Food travels through a restaurant on three equal trays, each held by one arm that reaches back from a column. Design the tray; the yearly need is 6,000.

Datum: x from the arm's middle, y rearward from the column frame's rear face, z from the arm's top, in mm.

- Arm: 82 wide, 330 long, with M5 threads at x ±25, y 109 and 309.
- The column's cover reaches up to y 30.
- The next arm hangs 158 or more above this one's top. Food 130 high must pass under it.
- Carries a 320 platter and 10 kg. A guest may also lean on the side edge with 100 N.
- A loose silicone mat, 2 thick, lies on top and should hide any fixings.
- Dishes must not slide off in a stop, in which the robot brakes at 1.5 m/s², and the tray must wipe clean.
- The robot turns in narrow aisles: no corner may lie more than 340 from x 0, y 164.

At 6,000 a year a mould is clearly right, and ABS is stiff and easy to wipe. The tray is 400 square with 64 mm corners, from y 34 to 434, so its corners pass 311 mm from the turning centre.

The floor is 3 mm thick, on ribs 50 apart, 1.8 thick at their lower edges and 2.1 at the floor. That is seven tenths of the floor's thickness, so sink marks may show on top, but the mat hides them. The ribs are 16 deep over the arm and taper to 7 at the rim, which saves height for the food below.

A guest's 100 N at x 190 acts 149 mm beyond the arm's edge: 15 N m. Floor and six deep ribs have about 20,000 mm⁴, so the ribs' lower edges see about 12 N/mm² if the tray's whole length shares the load. That is modest for ABS.

Four wells take the screws down to the arm, under the mat. A lip 16 mm above the floor's underside runs along each side and holds plates and platters. It fades out at the corners, where the edge is almost level with the mat and crumbs wipe off. That leaves gaps about 88 mm wide, through which a cup could slide; there only the mat holds it. A stop at 1.5 m/s² asks for a friction of 1.5 / 9.81 = 0.15, and clean silicone gives over twice that, so the mat must be kept free of grease.

The part in build123d (millimetres):

```python
"""Tray. The origin is the middle of the floor's underside, which lies at x 0, y 234, z 16 from the brief's datum."""

import math
from build123d import *
from build123d import draft as lean

WALL = 3  # of the floor, the rim and the wells' bottoms
DRAFT = 1
CLEAR = {3: 3.4, 4: 4.5, 5: 5.5, 6: 6.6, 8: 8.4}  # clearance holes, by thread
WELL_D = 10
TRAY = 400
TRAY_R = 64
TRAY_DEEP, TRAY_EDGE, LIP_H, LIP_L = 7, 5.5, 16, 260
RIB_T, RIB_PITCH = 1.8, 50
KEEL_DEEP, KEEL_W, KEEL_L, KEEL_Y = 16, 120, 260, -25  # the ribs are deepest over the arm
TRAY_SCREWS = [(s * 25, y) for y in (-125, 75) for s in (-1, 1)]
UP = (Align.CENTER, Align.CENTER, Align.MIN)


def tan(degrees):
    return math.tan(math.radians(degrees))


def grid(centre, pitch):
    """Four points round a centre."""
    return [(centre[0] + i * pitch[0] / 2, centre[1] + j * pitch[1] / 2) for j in (-1, 1) for i in (-1, 1)]


def taper(start, way, length, d, draft=0.5):
    """A boss, pin or hole that has the diameter d at its start and widens along its way."""
    return Solid.make_cone(d / 2, d / 2 + length * tan(draft), length, Plane(origin=start, z_dir=way))


def drafted(face, height, draft=DRAFT):
    """A face drawn up along its normal, narrowing by the draft; a negative draft widens it."""
    with BuildPart() as body:
        extrude(face, amount=height)
        draft_faces = body.faces().filter_by(lambda f: abs(f.normal_at().dot(face.normal_at())) < 0.5)
        lean(draft_faces, Plane(face), draft)
    return body.part


def tray_plan(inset, z):
    with BuildSketch(Plane.XY.offset(z)) as outline:
        RectangleRounded(TRAY - 2 * inset, TRAY - 2 * inset, TRAY_R - inset)
    return outline.sketch.face()


def tray_body():
    with BuildPart() as body:
        add(drafted(tray_plan(0, -TRAY_DEEP), TRAY_DEEP + LIP_H))
        add(drafted(tray_plan(WALL + 0.4, WALL), LIP_H, -DRAFT), mode=Mode.SUBTRACT)
        for x, y in grid((0, 0), (LIP_L + TRAY / 2, LIP_L + TRAY / 2)):  # the lips stop short of the corners
            add(drafted(Face.make_rect(TRAY / 2 - 8, TRAY / 2 - 8, Plane((x, y, TRAY_EDGE))), LIP_H, -20), mode=Mode.SUBTRACT)
    return body.part


def tray_hollow():
    return drafted(tray_plan(WALL, -TRAY_DEEP), TRAY_DEEP)


def tray_ribs():
    places = [RIB_PITCH * k for k in range(-3, 4)]
    with BuildPart() as keel:
        loft([Face.make_rect(KEEL_W, KEEL_L, Plane((0, KEEL_Y, -KEEL_DEEP))), Face.make_rect(TRAY - 20, TRAY - 20, Plane.XY.offset(-TRAY_DEEP))], ruled=True)
        add(tray_hollow())
    with BuildPart() as ribs:
        add([drafted(Face.make_rect(w, l, Plane((x, y, -KEEL_DEEP))), KEEL_DEEP, -0.6) for k in places for x, y, w, l in ((k, 0, RIB_T, TRAY), (0, k, TRAY, RIB_T))])
        add(keel.part, mode=Mode.INTERSECT)
        add([taper((x, y, -KEEL_DEEP), (0, 0, 1), KEEL_DEEP, WELL_D + 5, DRAFT) for x, y in TRAY_SCREWS])
        add(taper((0, 0, -KEEL_DEEP), (0, 0, 1), KEEL_DEEP, 4, 0.6))  # gate pad
    return ribs.part


def tray_openings():
    with BuildPart() as openings:
        for x, y in TRAY_SCREWS:
            add(taper((x, y, WALL - KEEL_DEEP), (0, 0, 1), KEEL_DEEP + 1, WELL_D + 0.5, DRAFT))
            with Locations((x, y, -KEEL_DEEP)):
                Cylinder(CLEAR[5] / 2, WALL, align=UP)
    return openings.part


with BuildPart() as tray:
    add(tray_body())
    add(tray_hollow(), mode=Mode.SUBTRACT)
    add(tray_ribs())
    add(tray_openings(), mode=Mode.SUBTRACT)

result = tray.part
```
